On a wafer sorter's load port, a level shelf carries the slide that moves the pod. Datum: the port plate's front face, x from its middle, y outward, z = 0 on the shelf's top.

- Two slide rails: x ±80, y 131 to 271.
- Pod: 9 kg, its middle at y 166 docked and 236 undocked. The slide's motor bracket, at y 325 to 335, takes 180 N along y.
- Two gussets, 12 thick at x ±172, support the shelf from z -15, out to y 150.
- The door's lift screw ends under the shelf at (-62, 67) in an 8 x 22 x 7 bearing, from z -15 up. It needs sideways support only.
- Cables run down the plate at x -90 to -24, up to 20 out.
- A circuit board, 150 x 76, lies at x -115 to 35, y 39 to 115.
- On M4 studs, 6 long, stand the slide's two end stops at (92.5, 132.5) and (92.5, 269.5), its home switch at (50, 142), a cable clamp at (-48, 200) and an air tube union at (-140, 70).
- A sheet cover fits over the shelf: inside faces x ±197 and y 486.5.
- Two per machine, 80 a year.

The rails need one flat, stiff face, so the shelf is a plate of 6061-T6, 394 x 485.5 x 15, milled on both sides and anodised.

Undocked, the pod stands 86 beyond the gussets: 88 N x 86/(394 x 15²/6) = 0.5 MPa. So strength doesn't set the thickness; the joints do. M6 threads in the rear edge keep 4.5 of metal on either side. The gussets' M6 heads are sunk 7 from above and still clamp 8.

The lift screw's bearing sits in a counterbore from below, 8.5 deep for a bearing 7 wide. The spare 1.5 lets it settle where the screw holds it.

A notch in the rear edge, 74 wide and 23 deep, lets the cables pass. Rails, motor bracket, board and the five studs are screwed into threads in the top.

The sides bear against the cover and are tapped for its screws. The front edge stops 1 short of it, so the cover's position doesn't depend on that edge.

The part in build123d (millimetres):

```python
"""Port shelf. Here y counts from the port plate's back, 15 behind its front face, and z from the floor, 810 below the shelf's top."""

from math import cos, radians, sin
from typing import NamedTuple
from build123d import *

X, Y, Z = Vector(1, 0, 0), Vector(0, 1, 0), Vector(0, 0, 1)
SIDES = (-1, 1)
CUT = Mode.SUBTRACT
PITCH = {2.5: 0.45, 3: 0.5, 4: 0.7, 5: 0.8, 6: 1, 8: 1.25, 12: 1.75, 16: 2}
CLEARANCE_D = {2.5: 2.9, 3: 3.4, 4: 4.5, 5: 5.5, 6: 6.6, 8: 9}
HEAD_D = {2.5: 4.5, 3: 5.5, 4: 7, 5: 8.5, 6: 10, 8: 13}
COUNTERSINK = 2.24


class Screws(NamedTuple):
    """A pattern of like screws: grip is the thickness that they clamp, out the way their heads look, at the points under the heads."""

    kind: str
    d: float
    length: float
    grip: float
    out: Vector
    at: list

    def moved(self, *places):
        """The pattern repeated at places that are turned alike."""
        return self._replace(out=way_in(places[0], self.out), at=[point_in(place, p) for place in places for p in self.at])

    def deep(self):
        """The pattern that a unit is tapped for if it goes on thinner walls too."""
        return self._replace(length=self.length + 2)


def core_d(d):
    return round(d - PITCH[d], 1)


def sink_d(screws):
    return HEAD_D[screws.d] + (1 if screws.kind == "Cap" else 2)


def point_in(frame, point):
    return (frame * Pos(Vector(point))).position


def way_in(frame, way):
    return point_in(frame, way) - frame.position


def facing(at, way, x_way=None):
    """The place at a point whose z runs along way."""
    return Location(Plane(Vector(at), x_way or (Y if abs(way.X) > 0.7 else X), way))


def grid(xs, ys, zs):
    """Every point with one of xs, one of ys and one of zs; a single number stands for itself."""
    xs, ys, zs = (v if isinstance(v, (tuple, list)) else [v] for v in (xs, ys, zs))
    return [(x, y, z) for x in xs for y in ys for z in zs]


def about(half, middle=0):
    return middle - half, middle + half


def row(first, step, count):
    return [first + step * k for k in range(count)]


def ring(d, count, z, start=0):
    return [(d / 2 * cos(radians(a)), d / 2 * sin(radians(a)), z) for a in row(start, 360 / count, count)]


def grown(span, by):
    return span[0] - by, span[1] + by


def mid(span):
    return (span[0] + span[1]) / 2


DEPTH = 650
OVERALL_DEPTH = 1153
PORT_PLATE_T = 15
BEARING_608 = (8, 22, 7)
RAIL_PITCH = 60
RAIL_END = 10
SHORT_RAIL = 140
GUIDE_L = 57
BOND = 0.03
STUD = Screws("Set", 4, 6, 0, Z, [(0, 0, 0)])  # end stops, home switches and cable clamps stand on it
STOP_D = 8
STOP_OFF = 12.5
OVERTRAVEL = 1


class Motor(NamedTuple):
    """A motor whose shaft runs along +z from its face: across and long, pilot, shaft, and its flange's screws (size, circle)."""

    across: float
    long: float
    pilot: float
    shaft_d: float
    shaft_length: float
    screw_d: float
    circle: float
    square: bool = True
    count: int = 4
    flange: float = 0  # the thickness of a square flange on a round motor

    def screws(self, grip):
        length = next(n for n in (6, 8, 10, 12, 16, 20, 25) if n >= grip + 1.3 * self.screw_d)
        return Screws("Cap", self.screw_d, length, grip, Z, ring(self.circle, self.count, grip, 45))

    def taps(self):
        return Screws("Cap", self.screw_d, 2.2 * self.screw_d, 0, Z, ring(self.circle, self.count, 0, 45))


def rail_screws(length):
    return Screws("Cap", 4, 16, 8, Z, grid(row(RAIL_END, RAIL_PITCH, (length - 2 * RAIL_END) // RAIL_PITCH + 1), 0, 8))


def end_stops(rail, first, last, side):
    """Two places beside a rail, just beyond a block whose middle runs from first to last."""
    return [rail * Pos(along, side * STOP_OFF, 0) for along in grown((first, last), GUIDE_L / 2 + OVERTRAVEL + STOP_D / 2)]


DOCK_STROKE = 70
DOCKED_Y = PORT_PLATE_T + 166
STAGE_X = 197
SHELF_Z = (795, 810)
COVER_T = 1.5
STAGE_Y = OVERALL_DEPTH - DEPTH
SHELF_SCREWS = Screws("Cap", 6, 20, 8, -Y, grid(about(120), PORT_PLATE_T - 8, mid(SHELF_Z)))
GUSSET_X = 172
GUSSET_TOP_SCREWS = Screws("Cap", 6, 20, 8, Z, grid(0, (60, 135), SHELF_Z[0] + 8))
GUSSET_PLACES = [Pos(x, 0, 0) for x in about(GUSSET_X)]
STAGE_COVER_SCREWS = [Screws("Button", 4, 10, COVER_T, X * s, grid(s * (STAGE_X + COVER_T), (100, 440), mid(SHELF_Z))) for s in SIDES]
DOCK_GUIDE_AT = 35
DOCK_RAILS = [facing((x, DOCKED_Y - DOCK_GUIDE_AT, SHELF_Z[1]), Z, Y) for x in about(80)]
DOCK_STOPS = end_stops(DOCK_RAILS[1], DOCK_GUIDE_AT, DOCK_GUIDE_AT + DOCK_STROKE, -1)
SADDLE_Y = about(30)
MOUNT_AXIS, MOUNT_T = 36, 10
MOUNT_SCREWS = Screws("Cap", 4, 16, 8, Y, grid(about(30), 8 - MOUNT_AXIS, MOUNT_T / 2))
DOCK_MOTOR_PLACE = facing((0, DOCKED_Y + 169, SHELF_Z[1] + MOUNT_AXIS), -Y)
DOOR_LIFT_MOTOR = Motor(57, 110, 38.1, 12, 555, 5, 66.67)
DOOR_LIFT_PLACE = Pos(-62, 82, SHELF_Z[0] - DOOR_LIFT_MOTOR.shaft_length)
DOOR_LIFT_END = DOOR_LIFT_PLACE * Pos(0, 0, DOOR_LIFT_MOTOR.shaft_length)
SHOULDER_608 = 18
SEAT_608 = BEARING_608[2] + 1.5
SHELF_NOTCH = ((-94, -20), 38)
SHELF_CLAMP = facing((-48, 215, SHELF_Z[1]), Z, Y)
DOCK_HOME = facing((50, DOCKED_Y + SADDLE_Y[0] + 6, SHELF_Z[1]), Z, -Y)
PCB_T, SHORT_SPACER = 1.6, 5
PORT_BOARD_PLACE = Pos(-40, 92, SHELF_Z[1] + SHORT_SPACER)
PORT_BOARD_Y = about(38)
PORT_BOARD_SCREWS = Screws("Button", 3, 12, PCB_T + SHORT_SPACER, Z, grid(about(50), grown(PORT_BOARD_Y, -5), PCB_T))
UNION_PLACE = Pos(-140, 85, SHELF_Z[1])


def outline(plane, corners):
    """A sketch through corners (u, v) or (u, v, radius)."""
    with BuildSketch(plane) as sketch:
        Polygon(*[c[:2] for c in corners], align=None)
        for u, v, radius in (c for c in corners if len(c) > 2):
            fillet(sketch.vertices().sort_by_distance((u, v, 0))[0], radius)
    return sketch.sketch


def slab(axis, corners, span, mode=Mode.ADD):
    """An outline extruded over span; corners are (y, z) along X, (x, z) along Y and (x, y) along Z."""
    plane = Plane.YZ.offset(span[0]) if axis == X else Plane.XZ.offset(-span[0]) if axis == Y else Plane.XY.offset(span[0])
    extrude(outline(plane, corners), span[1] - span[0], dir=axis, mode=mode)


def oblong(us, vs, radius):
    return [(us[0], vs[0], radius), (us[1], vs[0], radius), (us[1], vs[1], radius), (us[0], vs[1], radius)]


def blocks(size, middles, mode=Mode.ADD):
    with Locations(*middles):
        Box(*size, mode=mode)


def block(xs, ys, zs, mode=Mode.ADD):
    blocks([abs(s[1] - s[0]) for s in (xs, ys, zs)], [(mid(xs), mid(ys), mid(zs))], mode)


def rods(d, starts, way, length, mode=Mode.ADD):
    with Locations(*[Plane(Vector(p), z_dir=way) for p in starts]):
        Cylinder(d / 2, length, align=(Align.CENTER, Align.CENTER, Align.MIN), mode=mode)


def holes(d, starts, way, depth):
    rods(d, starts, way, depth, CUT)


def hole(d, start, way, depth):
    holes(d, [start], way, depth)


def turned(profile, place=Location(), mode=Mode.ADD):
    """A profile of (radius, z) corners revolved about the z of place."""
    revolve(place * outline(Plane.XZ, profile), Axis.Z.located(place), mode=mode)


def clear(*patterns, sink=0):
    """Clearance holes through what the screws clamp, counterbored as deep as sink."""
    for s in patterns:
        holes(CLEARANCE_D[s.d], s.at, -s.out, s.grip)
        if sink:
            holes(sink_d(s), s.at, s.out, sink)
        if s.kind == "Countersunk":
            r = COUNTERSINK * s.d / 2
            for p in s.at:
                turned([(0, 0), (r, 0), (0, -r)], facing(p, s.out), CUT)


def tap(*patterns):
    """Tapped holes: the thread runs 1.5 pitches past the screw's tip, the core hole 2 pitches further."""
    for s in patterns:
        mouths, depth = [Vector(p) - s.out * s.grip for p in s.at], s.length - s.grip + 1.5 * PITCH[s.d]
        holes(s.d, mouths, -s.out, depth)
        holes(core_d(s.d), mouths, -s.out, depth + 2 * PITCH[s.d])


with BuildPart() as p:
    block(about(STAGE_X), (PORT_PLATE_T, STAGE_Y - COVER_T - 1), SHELF_Z)
    slab(Z, oblong(SHELF_NOTCH[0], (0, SHELF_NOTCH[1]), 9), SHELF_Z, CUT)
    hole(BEARING_608[1] + BOND, DOOR_LIFT_END.position, Z, SEAT_608)
    hole(SHOULDER_608, DOOR_LIFT_END.position, Z, 15)
    clear(GUSSET_TOP_SCREWS.moved(*GUSSET_PLACES), sink=10)
    tap(SHELF_SCREWS, *STAGE_COVER_SCREWS, rail_screws(SHORT_RAIL).moved(*DOCK_RAILS), MOUNT_SCREWS.moved(DOCK_MOTOR_PLACE))
    tap(PORT_BOARD_SCREWS.moved(PORT_BOARD_PLACE), STUD.moved(DOCK_HOME, SHELF_CLAMP, UNION_PLACE, *DOCK_STOPS))

result = p.part
```
